A transformer pole needs an insert to hold a contact bar, two springs and a winding's lead in the open for soldering, then close the housing from below. From the bobbin's rack (y outward) and flange (z up), it stands on a rib falling from z 2.5 at y 1.6 to z 0 at y 10.5, and holds under a wall ending at z 7.3, where two prong tips at y -2.8 to -1.45 reach down to z 5.1. The tips' pockets end at y -4.26, and a 1.2 mm wall at x 0 parts them and runs into the rib by y 1.6. The housing's room is 12.2 mm wide, y 3 to 23.5, up to z 29.5 behind y 12.5, with 0.7 mm catches at x ±3.75, z 26; the bar lies at z 10.5, spring crowns (radius 3.65) at y 8.65, z 23.4, pushers stop at z 29.3 with 100 N, and a 1.7 mm sleeve arrives at x 3.75 or -3.75, z 4. Wires pull up with 50 N; 120,000 a year.

Soldering in the open decides the shape: a 1.8 mm middle web with shelves to both sides, so bar, springs and lead are all reached from outside. It is moulded in PA6-GF30 V0 in two halves that part at the web; a slide forms the slot between the hooks.

Two hooks reach under the rack's wall and round the prong tips, which pin them. They carry the pull into the rack, while the latch holds the housing down against any part of it that gets there. The latch is 0.9 mm thick and free for 10.1 mm. Passing the catches bends it 0.6 mm, a strain of 1.5 x 0.9 x 0.6 / 10.1² = 0.8%, which this nylon takes.

A hood over the spring crowns stops the pushers at z 29.3. A wall below the floor has a 1.5 mm slot on each side that squeezes the 1.7 mm sleeve and keeps strain off the solder. Either side can be used, so one part serves all poles.

CAD program (CadQuery, mm):

```python
"""Clamp carrier. It hooks under the bobbin's rack and holds the bar's tail out in the open, to be soldered before the housing goes on."""

from math import asin, cos, pi, radians, sin, tan
import cadquery as cq

DRAFT = 0.5  # on the deep moulded walls
SLOPE = tan(radians(DRAFT))
SNUG, PLAY, GAP = 0.05, 0.1, 0.2  # a side: of a tapered plug, of what sits still, and of what slides or latches
PITCH = 7.5
GUARD_Y = 30.5
GUARD_T = 1.3
RACK_Y = 35.7
RACK_WALL = 1
RACK_RIB = 0.3
RACK_FROM = 7.3
POCKET_BACK, POCKET_FRONT = GUARD_Y + GUARD_T - RACK_FROM * SLOPE, RACK_Y - RACK_WALL - PLAY
RIB_T = 1.2
RIB_H = 3
RIB_END = 46.5
TERM_Y = RACK_Y + RACK_RIB
THROAT_Z = 21.1
CEILING = 29.5
PRONG_TIP_T = 1.35
PRONG_TIP = 5.1
PRONG_BACK, PRONG_Y = POCKET_BACK - TERM_Y, POCKET_FRONT - TERM_Y - SNUG
CATCH_Z = 26
CATCH_RAMP = 2.5
ROOM_BACK = 3
ROOM_FRONT = 23.5
INNER_W = 12
BAR_T, BAR_R, BAR_Y, BAR_FLOOR, LIP_Y, LIP_TOP = 0.8, 0.8, 21.1, 10.5, 5, 13.7
FLARE_Z = 16.6
TAIL_GAP = 0.7
PAD_Z = THROAT_Z - GAP - BAR_T
PAD_END = 11.3
BAND_TO = FLARE_Z - BAR_T / 2
SPRING_T = 0.45
SPRING_R = 3.2
LEG_ANGLE = 32
CROWN_Z, POST_R, WEB_T, FLOOR_T, FLOOR_END = 23.4, 1.5, 1.8, 1.2, 17.4
LATCH_T, LATCH_W, LATCH_ROOT, HOOD_FROM, STOP_T = 0.9, 5.4, 16, 25.8, 3
HOOK_T, SHANK_T, KEEL_Y = 2, 2.9, 1.6
CROWN_R = SPRING_R + SPRING_T
CROWN_Y = LIP_Y + CROWN_R
PUSHER_L = 3.4
PUSHER_Y = 14.3
HOOD_END, HOOD_Z = PUSHER_Y - PUSHER_L / 2 - GAP, CROWN_Z + CROWN_R + 2 * GAP
STOP_Z = CEILING - GAP
SLEEVE_D = 1.7
GRIP_T, GRIP_W, GRIP_Z, GRIP_R, GRIP_FLARE = 1.2, 1.5, 4, 0.6, 0.6  # a slot in the carrier that squeezes the sleeve
LEAD_X, GRIP_Y = PITCH / 2, PUSHER_Y - GRIP_T / 2


def span(u0, u1, v0, v1, x=0):
    """A rectangle between its limits, in the YZ plane at x."""
    return cq.Workplane("YZ", origin=(x, 0, 0)).center((u0 + u1) / 2, (v0 + v1) / 2).rect(u1 - u0, v1 - v0)


def drafted(outline):
    """The outline in the middle plane, carried to both side walls with draft."""
    middle = outline.val()
    end = middle.offset2D(-INNER_W / 2 * SLOPE, "intersection")[0].moved(cq.Location((INNER_W / 2, 0, 0)))
    return cq.Workplane(obj=cq.Solid.makeLoft([middle, end])).mirror("YZ", union=True)


def hook_slot(length):
    """The slot between the carrier's hooks, for the wall between two pockets."""
    near = RIB_T / 2 + PLAY
    far = near + length * SLOPE
    return (
        cq.Workplane("XY")
        .polyline([(-near, KEEL_Y), (-far, KEEL_Y - length), (far, KEEL_Y - length), (near, KEEL_Y)])
        .close()
        .extrude(RACK_FROM)
    )


back, floor, toe = ROOM_BACK + PLAY, BAR_FLOOR - FLOOR_T, RIB_END - TERM_Y
hook_top, hook_floor = RACK_FROM - PLAY, PRONG_TIP - PLAY

# Web between the two clamps; its keel stands on the bobbin's rib, and its front edge keeps off the tail
# The end of the test pad tucks in here, which holds the bar down
carrier = (
    cq.Workplane("YZ", origin=(-WEB_T / 2, 0, 0))
    .polyline([
        (KEEL_Y, RIB_H * (toe - KEEL_Y) / (RIB_END - RACK_Y)), (toe, 0), (PUSHER_Y, 0), (PUSHER_Y, floor),
        (FLOOR_END, floor), (BAR_Y - TAIL_GAP, BAR_FLOOR + BAR_T), (BAR_Y, BAND_TO),
        (BAR_Y, PAD_Z - BAR_R), (BAR_Y - BAR_R, PAD_Z),
        (PAD_END - GAP, PAD_Z), (PAD_END - GAP, PAD_Z + BAR_T + PLAY), (HOOD_END, PAD_Z + BAR_T + PLAY),
        (HOOD_END, STOP_Z), (LIP_Y, STOP_Z), (LIP_Y, LATCH_ROOT), (ROOM_BACK, LATCH_ROOT), (ROOM_BACK, hook_floor),
        (KEEL_Y, hook_floor),
    ])
    .close()
    .extrude(WEB_T)
)

# A hood cradles the springs' crowns and stops the pushers; then the head of the latch
hood_r = CROWN_R + GAP
hood_low = asin((HOOD_FROM - CROWN_Z) / hood_r)
hood_mid = (hood_low + pi / 2) / 2
hood = (
    cq.Workplane("YZ")
    .moveTo(LIP_Y, STOP_Z)
    .lineTo(LIP_Y, HOOD_FROM)
    .lineTo(CROWN_Y - hood_r * cos(hood_low), HOOD_FROM)
    .threePointArc((CROWN_Y - hood_r * cos(hood_mid), CROWN_Z + hood_r * sin(hood_mid)), (CROWN_Y, CROWN_Z + hood_r))
    .lineTo(CROWN_Y, HOOD_Z)
    .lineTo(CROWN_Y + POST_R, HOOD_Z)
    .lineTo(HOOD_END, STOP_Z - STOP_T)
    .lineTo(HOOD_END, STOP_Z)
    .close()
)
carrier = carrier.union(drafted(hood))
carrier = carrier.union(drafted(span(back, back + LATCH_T, CATCH_Z + PLAY, CATCH_Z + CATCH_RAMP)))
# A rib keeps the springs' heels, and with them the bar, in place; its far end stops the legs
carrier = carrier.union(drafted(span(LIP_Y + SPRING_T + GAP, FLOOR_END, LIP_TOP + GAP, LIP_TOP + GAP + FLOOR_T)))
# A floor carries the bar, and a cover shuts the housing's underside beyond the flange
# A wall between cover and floor takes the lead's strain off the solder
shelves = (
    cq.Workplane("YZ")
    .moveTo(back, BAR_FLOOR)
    .lineTo(back, floor)
    .lineTo(PUSHER_Y - GRIP_T - GRIP_R, floor)
    .tangentArcPoint((GRIP_R, -GRIP_R))
    .lineTo(PUSHER_Y - GRIP_T, FLOOR_T + GRIP_R)
    .tangentArcPoint((-GRIP_R, -GRIP_R))
    .lineTo(toe, FLOOR_T)
    .lineTo(toe, 0)
    .lineTo(ROOM_FRONT, 0)
    .lineTo(ROOM_FRONT, FLOOR_T)
    .lineTo(PUSHER_Y + GRIP_R, FLOOR_T)
    .tangentArcPoint((-GRIP_R, GRIP_R))
    .lineTo(PUSHER_Y, floor - GRIP_R)
    .tangentArcPoint((GRIP_R, GRIP_R))
    .lineTo(FLOOR_END, floor)
    .lineTo(FLOOR_END, BAR_FLOOR)
    .close()
)
carrier = carrier.union(drafted(shelves))

# The sleeve is pressed into a flared slot from either side, and the housing shuts it in
grip_end = LEAD_X - SLEEVE_D / 2
grip_tip = GRIP_W / 2 - (INNER_W / 2 - grip_end) * SLOPE
grip = (
    cq.Workplane("XZ", origin=(0, GRIP_Y + GRIP_T, 0))
    .polyline([
        (INNER_W / 2, GRIP_Z - GRIP_W / 2), (INNER_W / 2, GRIP_Z + GRIP_W / 2),
        (grip_end, GRIP_Z + grip_tip), (grip_end, GRIP_Z - grip_tip),
    ])
    .close()
    .extrude(2 * GRIP_T)
    .edges("|Y").edges("<X")
    .fillet(GRIP_R)
)
flare = (
    cq.Workplane("XZ", origin=(0, GRIP_Y + GRIP_T, 0))
    .center(INNER_W / 2, GRIP_Z)
    .polygon(4, GRIP_W + 2 * GRIP_FLARE)
    .extrude(2 * GRIP_T)
)
grip = grip.union(flare)
carrier = carrier.cut(grip).cut(grip.mirror("YZ"))

carrier = carrier.union(span(back, back + LATCH_T, hook_top - PLAY, CATCH_Z + CATCH_RAMP, -LATCH_W / 2).extrude(LATCH_W))

# Two hooks reach round the prongs' tips, so that a pull on a wire can't prise the terminal off the rack
hooks = (
    cq.Workplane("YZ")
    .polyline([
        (PRONG_BACK + SNUG, hook_top), (PRONG_BACK + SNUG, hook_floor - HOOK_T), (PRONG_Y + HOOK_T, hook_floor - HOOK_T),
        (KEEL_Y, hook_top - SHANK_T), (CROWN_Y, hook_top - HOOK_T), (CROWN_Y, hook_top),
        (PRONG_Y + PLAY, hook_top), (PRONG_Y + PLAY, hook_floor),
        (PRONG_Y - PRONG_TIP_T, hook_floor), (PRONG_Y - PRONG_TIP_T, hook_top),
    ])
    .close()
)
carrier = carrier.union(drafted(hooks)).cut(hook_slot(KEEL_Y - PRONG_BACK))

# Posts under the roots of the clamp legs; the crowns stay free to tighten
post_angle = radians(90 - LEG_ANGLE)
posts = (
    cq.Workplane("YZ")
    .center(CROWN_Y + (SPRING_R - POST_R) * cos(post_angle), CROWN_Z + (SPRING_R - POST_R) * sin(post_angle))
    .circle(POST_R)
    .extrude(INNER_W / 2, taper=DRAFT)
    .mirror("YZ", union=True)
)
carrier = carrier.union(posts)

result = carrier
```
